- Yearly need: 2,000, one per laboratory shaker. The part hangs the drive motor from the chassis.
- Datum: motor axis, and the top of four chassis pads; z up.
- Pads: M4 threads at x ±16, y ±36 mm.
- Motor: 50 mm across, 0.23 kg, below the part, with its face at z 0. It has M3 threads on a 26 mm square, 6 mm deep, and a centring boss 25 mm across and 1.5 mm high.
- An eccentric hub, 18 mm across, turns on the shaft with its centre 1.5 mm off the axis, from z 2 mm upward.
- Room: an orbiting carrier passes at z 10 mm, and counterweights pass at x ±27.5 mm.
- Load: a turning couple from the shaft of about 0.5 N m at 2,000 rpm, the limit with the 24-tube block, and about 1.1 N m at the shaker's full 3,000 rpm, as it grows with the square of the speed. Both are estimates still to be tested.
- Dry, inside the case.

All fixing points lie in one plane, so a flat steel plate will do, laser-cut with all its holes in one pass. It measures 46 × 86 mm. The long way runs from front to rear, where the pads are, and 4.5 mm stay free toward the counterweights at each side.

The central hole is 25.3 mm. It centres the motor's boss within 0.15 mm. It also lets the eccentric hub dip into the plate: the hub sweeps a radius of 10.5 mm and keeps about 2 mm from the edge. This saves height.

The thickness is 4 mm. At 3,000 rpm the couple puts 1.1 / 0.072 = 15 N on each pair of pads. Across the motor's screw holes that gives 15 × 23 / (39.2 × 4² / 6) = 3.3 MPa, which is very little for steel. M4 pan heads, 3.1 mm high, then still pass 2.9 mm under the carrier.

CAD program (build123d, mm):

```python
"""Motor plate."""

from build123d import *

MOTOR_PILOT = 25
MOTOR_PITCH = (26, 26)
MOUNT, MOUNT_PITCH, MOUNT_T = (46, 86), (32, 72), 4
CLEAR = {3: 3.4, 4: 4.5, 5: 5.5}


def corners(pitch, y=0):
    return [(i * pitch[0] / 2, y + j * pitch[1] / 2) for i, j in ((-1, -1), (1, -1), (1, 1), (-1, 1))]


def pad(sketch, z0, z1, mode=Mode.ADD, draft=0):
    """The sketch, laid at z0 and extruded to z1, toward which it narrows."""
    shape = extrude(sketch, abs(z1 - z0), taper=draft, mode=Mode.PRIVATE)
    add(Pos(0, 0, z0) * (shape if z1 > z0 else shape.mirror(Plane.XY)), mode=mode)


def rounded(w, l, r, x=0, y=0):
    with BuildSketch() as s, Locations((x, y)):
        RectangleRounded(w, l, r)
    return s.sketch


with BuildPart() as p:
    pad(rounded(*MOUNT, 6), 0, MOUNT_T)
    Hole(MOTOR_PILOT / 2 + 0.15)
    with Locations(corners(MOTOR_PITCH)):
        Hole(CLEAR[3] / 2)
    with Locations(corners(MOUNT_PITCH)):
        Hole(CLEAR[4] / 2)

result = p.part
```
